Body that joins two pairs of LC cords. Origin: mating plane, mid-width, mid-height; y forward, z up, mm.

Ports at both ends, fibres at x ±3.125, z -1.7: 4.60-4.75 square, mouths at y ±14.6, catches 9.9-10.0 from the plane. Plug ears reach z 2.8, levers z 4.0. Front tubes: 2.92 outside, 1.45 entry, tips at y 4. Two sleeves, 1.62 x 6.5, must float.

An insert closes the rear up to y 0: plate 10.85 wide, feet 11.7 x 0.8, tongue 0.94 and keel 1.44 wide at the mouth, to z 4.0 and -4.2; conical seats, 3.2 x 0.4, 10 degrees, round the fibres; wedges backed at y -6.55 (z 4.25) and -12.55 (z -4.55).

A 0.2 steel clip straddles the front: legs y 1.55-11.7, z ±2.6; bridge to y 4.4.

Fits a 13.0 x 9.6 cut-out, stopping at y 1.55; ahead of y 4.8 its sides close in to 12.3 above and below z ±2.7. Cords pull 40 N. V-0, room air. 500,000 yearly.

The cut-out sets the outside at 12.8 x 9.4, and ports with lever channels leave only 0.65 for roof and floor; the keel's groove thins the floor to 0.45. The front tubes are 0.58 round a 1.75 bore. Unfilled PA6 V-0 flows into such walls and bends enough for the insert's wedges to snap past.

It is injection moulded with opposed port cores at 0.1 degree draft. PA6 grows by about 0.8% in room air, so the port is 4.66 to 4.71 and the catch 9.90, low in their limits. A 40 N pull on two catch faces of 1.0 x 1.28 is about 16 MPa.

Flanges 14.9 wide stop it at the cut-out. Ahead of them the sides step in to 12.2 for the clip's legs, and two pads of the full 12.8 push on the legs under a rearward pull. A 0.25 recess sinks the bridge below the roof, and chamfers on the top edges spread the legs. Cones on the 1.0 middle wall centre the insert.

The model, in FreeCAD:

```python
"""Coupler body."""

import FreeCAD as App
import Part
from FreeCAD import Vector
from math import cos, radians, sin, sqrt, tan

DRAFT, PORT_DRAFT = 0.5, 0.1  # the LC standard allows 0.2 at most in a port
SLOPE, PORT_SLOPE = tan(radians(DRAFT)), tan(radians(PORT_DRAFT))
SEAM, EDGE_R = 0.05, 0.2
BODY_L, BODY_W, BODY_H, BODY_R, BODY_PARTING = 29.2, 12.8, 9.4, 0.35, -2.0
FRONT_W = 12.2  # inside the frame, under the clip; two pads of the full width stop the clip's legs
FLANGE_L, FLANGE_W = 3.1, 14.9
MOUTH, TOP, FLANGE_Y = BODY_L / 2, BODY_H / 2, FLANGE_L / 2
SCOOP_Y, SCOOP_Z, SCOOP_R = 12.8, 3.2, 2.7
PITCH, AXIS_Z = 6.25, -1.7
WALL = 1.0  # from the mating plane to the bottom of a port
FLARE = PORT_SLOPE * (MOUTH - WALL)
PORT = 4.66 + 2 * FLARE  # 4.66 at the bottom, 4.71 at the mouth
PORT_R, KEY_W, EAR_W, LEVER_W = 0.3, 3.45, 4.8, 2.65
FLOOR_Z, CEILING_Z = AXIS_Z - PORT / 2, AXIS_Z + PORT / 2
LEDGE_Z, EAR_Z, LEVER_Z = 1.5, 2.8, -FLOOR_Z
LEAD_W, LEAD_H, LEAD_L, LEAD_ANGLE = 3.75, 2.2, 1.5, 6
WINDOW_W, WINDOW_PITCH, WINDOW_Y0, WINDOW_Y1 = 1.0, 3.6, 7.4, 10.3
CATCH_Y, RAMP_Y = 9.9, 4.0
TUBE_D, TUBE_Y, BORE_D, BORE_Y, ENTRY_D, ENTRY_LEAD = 2.92, 4.0, 1.75, 3.35, 1.45, 0.2
SLEEVE_LEAD = 0.3
CHANNELS = (-PITCH / 2, PITCH / 2)
RAIL_W, RAIL_H, GROOVE_W = 11.8, 0.9, 1.0
KEEL, KEEL_W = 0.2, 1.5  # the divider's foot runs in a groove in the floor, so deep and wide
SPIGOT_D = 3.2
SPIGOT_L = 0.4
SPIGOT_ANGLE = 10
LOCK_Y0, LOCK_Y1 = -4.5, -6.6
STAGGER = 6.0
WELL_D, WELL_DEPTH = 1.5, 0.25  # in the body's wall, for the scar of the insert's gate
CLIP_Y1 = 11.7
BEND_R = 1.2
RECESS = 0.25
CLIP_PLAY = 0.1
BRIDGE_Y1 = 4.4
LEG_Z = 2.6
SPREAD_W, SPREAD_H = 0.3, 0.6  # chamfers on the body spread the legs as the clip goes on
CLIP_Z = TOP - RECESS


def fused(shapes):
    """One shape of several, without seams."""
    return shapes[0].multiFuse(shapes[1:]).removeSplitter()


def along(outline, y0, y1):
    """An outline of (x, z), extruded along Y."""
    wire = Part.makePolygon([Vector(x, y0, z) for x, z in outline + outline[:1]])
    return Part.Face(wire).extrude(Vector(0, y1 - y0, 0))


def across(outline, x, reach):
    """An outline of (y, z), extruded to both sides of x."""
    wire = Part.makePolygon([Vector(x - reach, y, z) for y, z in outline + outline[:1]])
    return Part.Face(wire).extrude(Vector(2 * reach, 0, 0))


def flipped(shape):
    """The same at the other end of the body."""
    return shape.mirror(Vector(0, 0, 0), Vector(0, 1, 0))


def block(width, height, y0, y1, top_radius=BODY_R):
    """A bar along Y with rounded edges, whose sides lean in from the body's parting line."""
    side = [(width / 2 - SLOPE * abs(z - BODY_PARTING), z) for z in (-height / 2, BODY_PARTING, height / 2)]
    bar = along(side + [(-x, z) for x, z in reversed(side)], y0, y1)
    for level, radius in ((-height / 2, BODY_R), (height / 2, top_radius)):
        edges = [
            e for e in bar.Edges
            if all(abs(v.Z - level) < 1e-5 for v in e.Vertexes) and abs(e.tangentAt(e.FirstParameter).y) > 0.9
        ]
        bar = bar.makeFillet(radius, edges)
    return bar


def rounded(x, y, z, width, height, radius):
    """A rectangle across Y with rounded corners."""
    arcs = []
    for angle, right, up in ((0, 1, 1), (90, -1, 1), (180, -1, -1), (270, 1, -1)):
        centre = Vector(x + right * (width / 2 - radius), y, z + up * (height / 2 - radius))
        arcs.append(Part.Arc(*[
            centre + Vector(radius * cos(radians(a)), 0, radius * sin(radians(a)))
            for a in (angle, angle + 45, angle + 90)
        ]))
    edges = []
    for i, arc in enumerate(arcs):
        edges += [Part.LineSegment(arcs[i - 1].EndPoint, arc.StartPoint).toShape(), arc.toShape()]
    return Part.Wire(edges)


def tapers(start, draft, rows, radius=0):
    """Drafted bars that narrow away from y = start, to both sides of the middle. A row: x, width, bottom, top, y of its end."""
    bars = []
    for x, width, bottom, top, end in rows:
        lean = (end - start) * tan(radians(draft))
        for place in {-x, x}:
            if radius:
                middle, height = (bottom + top) / 2, top - bottom
                bars.append(Part.makeLoft([
                    rounded(place, start, middle, width, height, radius),
                    rounded(place, end, middle, width - 2 * lean, height - 2 * lean, radius - lean),
                ], True, True))
            else:
                left, right = place - width / 2, place + width / 2
                bars.append(Part.makeWedge(left, start, bottom, bottom + lean, left + lean,
                                           right, end, top, top - lean, right - lean))
    return bars


def latches():
    """The room above the plugs' frames: for key, latch ears and lever."""
    x = PITCH / 2
    room = tapers(-MOUTH, PORT_DRAFT, [(x, KEY_W, AXIS_Z, EAR_Z, -WALL), (x, EAR_W, LEDGE_Z, EAR_Z, -WINDOW_Y0),
                                       (x, LEVER_W, LEDGE_Z, LEVER_Z, -WINDOW_Y0)])
    for x in CHANNELS:  # the roof follows the lever down
        room.append(across(
            [(-WINDOW_Y0, EAR_Z - FLARE), (-RAMP_Y, EAR_Z - FLARE), (-WINDOW_Y0, LEVER_Z - FLARE)],
            x, LEVER_W / 2 - PORT_SLOPE * (MOUTH - WINDOW_Y0)
        ))
    return fused(room)


def ports(radius=PORT_R):
    """The room of two LC ports at the rear: for the plug's frame, key, latch ears and lever."""
    frames = tapers(-MOUTH, PORT_DRAFT, [(PITCH / 2, PORT, FLOOR_Z, CEILING_Z, -WALL)], radius)
    return fused(frames + [latches()])


def pocket(gap=0):
    """The rear ports opened into one, with grooves for the insert's rails; less a gap all round, the insert's outline."""
    floor = FLOOR_Z + gap
    room = tapers(-MOUTH, PORT_DRAFT, [(0, PITCH + PORT - 2 * gap, floor, CEILING_Z - gap, 0)], PORT_R)
    return fused(room + tapers(-MOUTH, PORT_DRAFT, [(0, PITCH - 2 * gap, floor, EAR_Z - gap, 0),
                                                    (0, RAIL_W - 2 * gap, floor, FLOOR_Z + RAIL_H - gap, 0)]))


def spine(side, gap=0, width=GROOVE_W):
    """An outline of (y, z) across the middle, as wide as the groove in roof or floor less a gap at each side."""
    plate = across(side, 0, width)
    return plate.common(tapers(-MOUTH, DRAFT, [(0, width - 2 * gap, -BODY_H, BODY_H, 0)])[0])


def turned(outline):
    """An outline of (radius, y), turned about the axis of each fibre."""
    pair = []
    for x in CHANNELS:
        wire = Part.makePolygon([Vector(x + r, y, AXIS_Z) for r, y in outline + outline[:1]])
        pair.append(Part.Face(wire).revolve(Vector(x, 0, AXIS_Z), Vector(0, 1, 0), 360))
    return pair[0].fuse(pair[1])


def spigots(gap=0):
    """The cones on the rear of the body's middle wall; with a gap, their seats in the insert."""
    root, length = SPIGOT_D / 2 + gap, SPIGOT_L + gap
    return turned([(0, 0), (0, -length), (root - length * tan(radians(SPIGOT_ANGLE)), -length), (root, 0)])


def rear_room():
    """What is hollowed from the body's rear: ports, the insert's pocket and the grooves for its tongue and keel."""
    return fused([
        pocket(),
        latches(),
        spine([(-MOUTH, 0), (0, 0), (0, LEVER_Z - FLARE), (-MOUTH, LEVER_Z)]),
        spine([(-MOUTH, FLOOR_Z - KEEL), (0, FLOOR_Z - KEEL + FLARE), (0, 0), (-MOUTH, 0)], width=KEEL_W),
        Part.makeCylinder(WELL_D / 2, 2 * WELL_DEPTH, Vector(0, -WELL_DEPTH, AXIS_Z), Vector(0, 1, 0)),
    ]).cut(spigots())


def scoop():
    """What is cut from the rear end: room for a finger on the plugs' levers, and a lead-in between the ledges."""
    x = -FLANGE_W / 2
    points = [
        Vector(x, -MOUTH, LEDGE_Z),
        Vector(x, -MOUTH, TOP),
        Vector(x, EDGE_R - SCOOP_Y, TOP),
        Vector(x, -SCOOP_Y, TOP - EDGE_R),
        Vector(x, -SCOOP_Y, SCOOP_Z),
    ]
    chord = points[0] - points[-1]
    sagitta = SCOOP_R - sqrt(SCOOP_R ** 2 - (chord.Length / 2) ** 2)
    middle = (points[0] + points[-1]) * 0.5 + Vector(0, -chord.z, chord.y) * (sagitta / chord.Length)
    edges = [Part.LineSegment(a, b).toShape() for a, b in zip(points, points[1:])]
    edges.append(Part.Arc(points[-1], middle, points[0]).toShape())
    cut = Part.Face(Part.Wire(edges)).extrude(Vector(FLANGE_W, 0, 0))
    return fused([cut] + tapers(-MOUTH, LEAD_ANGLE, [(PITCH / 2, LEAD_W, LEDGE_Z - LEAD_H / 2, LEDGE_Z + LEAD_H / 2, LEAD_L - MOUTH)]))


def sleeve_tubes():
    """The two tubes that point to the rear."""
    tip = TUBE_D / 2 - PORT_SLOPE * TUBE_Y
    return turned([(0, 0), (0, -TUBE_Y), (tip - ENTRY_LEAD, -TUBE_Y), (tip, ENTRY_LEAD - TUBE_Y), (TUBE_D / 2, 0)])


def sleeve_bores(joint):
    """Each sleeve's room from y = joint to the rear: a funnel for the sleeve, the lip that keeps it in, and the ferrule's lead-in."""
    wide = BORE_D / 2 + PORT_SLOPE * BORE_Y
    return turned([(0, joint), (0, -TUBE_Y), (ENTRY_D / 2 + ENTRY_LEAD, -TUBE_Y), (ENTRY_D / 2, ENTRY_LEAD - TUBE_Y), (ENTRY_D / 2, -BORE_Y),
                   (BORE_D / 2, -BORE_Y), (wide, joint - SLEEVE_LEAD), (wide + SLEEVE_LEAD, joint)])


bridge_end, corner = BRIDGE_Y1 + CLIP_PLAY, FRONT_W / 2 - SLOPE * (TOP - BODY_PARTING)
flange = block(FLANGE_W, BODY_H, -FLANGE_Y, FLANGE_Y)
flange = flange.makeFillet(EDGE_R, [e for e in flange.Edges if all(abs(v.Y + FLANGE_Y) < 1e-5 for v in e.Vertexes)])
body = fused([flange, block(BODY_W, BODY_H, -MOUTH, 0), block(FRONT_W, BODY_H, 0, MOUTH)])

# The clip's seat: a recess for its bridge, chamfers for its legs, and the pads ahead of them
recess = Part.makeBox(FLANGE_W, bridge_end - FLANGE_Y, BODY_H, Vector(-FLANGE_W / 2, FLANGE_Y, 0))
spread = along(
    [(corner - SPREAD_W, TOP), (corner + SPREAD_W, TOP - 2 * SPREAD_H), (corner + SPREAD_W, TOP)], bridge_end, MOUTH
)
body = body.cut(recess).cut(spread).cut(spread.mirror(Vector(0, 0, 0), Vector(1, 0, 0)))
body = fused([
    body,
    block(FRONT_W, 2 * CLIP_Z, FLANGE_Y, bridge_end, BEND_R),
    block(BODY_W, 2 * LEG_Z, CLIP_Y1 + CLIP_PLAY, MOUTH),
])
body = body.cut(rear_room()).cut(scoop())

# The front has the same ports, with its divider and sleeve tubes moulded in
body = body.cut(flipped(ports())).cut(flipped(scoop()))
body = body.fuse(flipped(sleeve_tubes())).cut(flipped(sleeve_bores(SPIGOT_L)))

# Latch windows with their catch faces, between two seams
window = [(WINDOW_Y0, TOP), (WINDOW_Y0, EAR_Z - FLARE), (CATCH_Y, EAR_Z - FLARE), (CATCH_Y, LEVER_Z), (WINDOW_Y1, TOP - SEAM), (WINDOW_Y1, TOP)]
for way in (-1, 1):
    body = body.cut(Part.makeBox(
        BODY_W, WINDOW_Y1 - WINDOW_Y0, 2 * SEAM,
        Vector(-BODY_W / 2, min(way * WINDOW_Y0, way * WINDOW_Y1), TOP - SEAM)
    ))
    for x in [x + side * WINDOW_PITCH / 2 for x in CHANNELS for side in (-1, 1)]:
        body = body.cut(across([(way * y, z) for y, z in window], x, WINDOW_W / 2))

# Windows for the insert's wedges
lock = [(LOCK_Y1, 0), (LOCK_Y0, 0), (LOCK_Y0, TOP), (LOCK_Y1, TOP)]
body = body.cut(spine(lock)).cut(spine([(y - STAGGER, -z) for y, z in lock], width=KEEL_W))

result = body.removeSplitter()
Part.show(result)
```
